- A fixed pin that carries two idler gears, one above the other, in an oil-filled aluminium gear case.
- Datum: a spot face on the case, with a reamed 12 mm hole, 15 mm deep, below it.
- Each gear is 18.3 mm long and turns on a needle bearing without an inner ring, for a 15 mm track. Each needs 0.5 mm of end play.
- Bronze washers, 28 mm across and 1.5 mm thick, lie under, between and above the gears.
- Peak side loads: 360 N at 15 mm and 250 N at 35 mm above the face.
- Once closed, the case's cover lies 45.6 mm above the face.
- 1,500 a year.

The needles roll straight on the pin, so its surface must be hard and round. It is turned from 16MnCr5, case-hardened, then ground to 15 mm.

The stack sets the length: two gears with their play take 2 × 18.8 mm and three washers 4.5 mm, so the track is 42.1 mm long. A shoulder at its foot meets the spot face when the pin is pressed home. The end play then comes from turned lengths, not from a fitter's feel.

The shank below is 12.04 mm across and 14 long, a press fit in the aluminium. It is also the weakest section: 360 × 15 + 250 × 35 = 14,150 Nmm on 170 mm³ is 83 MPa, which is low for this steel.

A 26 mm head, 3.1 mm thick, keeps the top washer on. It ends 0.4 mm under the cover, so the pin can't work its way out.

The model, in CadQuery:

```python
"""Idler pin."""

import cadquery as cq

SHRUNK = 0.04
IDLER_SEAT, IDLER_HEAD = 117.8, 163
INNER_SHAFT = 15
SHAFT_END = 12
THRUST_WASHER = (28, 1.5)
IDLER_ROOM = 18.8

start = -14
lead = 0.3
end_radius = (SHAFT_END + SHRUNK) / 2
shaft_radius = INNER_SHAFT / 2
head_radius = 26 / 2
head_start = 2 * IDLER_ROOM + 3 * THRUST_WASHER[1]
head_end = IDLER_HEAD - IDLER_SEAT

# Corners (r, z) from the start to the end, with a chamfer on each proud edge
points = [
    (0, start),
    (end_radius - lead, start),
    (end_radius, start + lead),
    (end_radius, 0),
    (shaft_radius - lead, 0),
    (shaft_radius, lead),
    (shaft_radius, head_start),
    (head_radius - lead, head_start),
    (head_radius, head_start + lead),
    (head_radius, head_end - lead),
    (head_radius - lead, head_end),
    (0, head_end),
]

result = cq.Workplane("XZ").polyline(points).close().revolve(360, (0, 0), (0, 1))
```
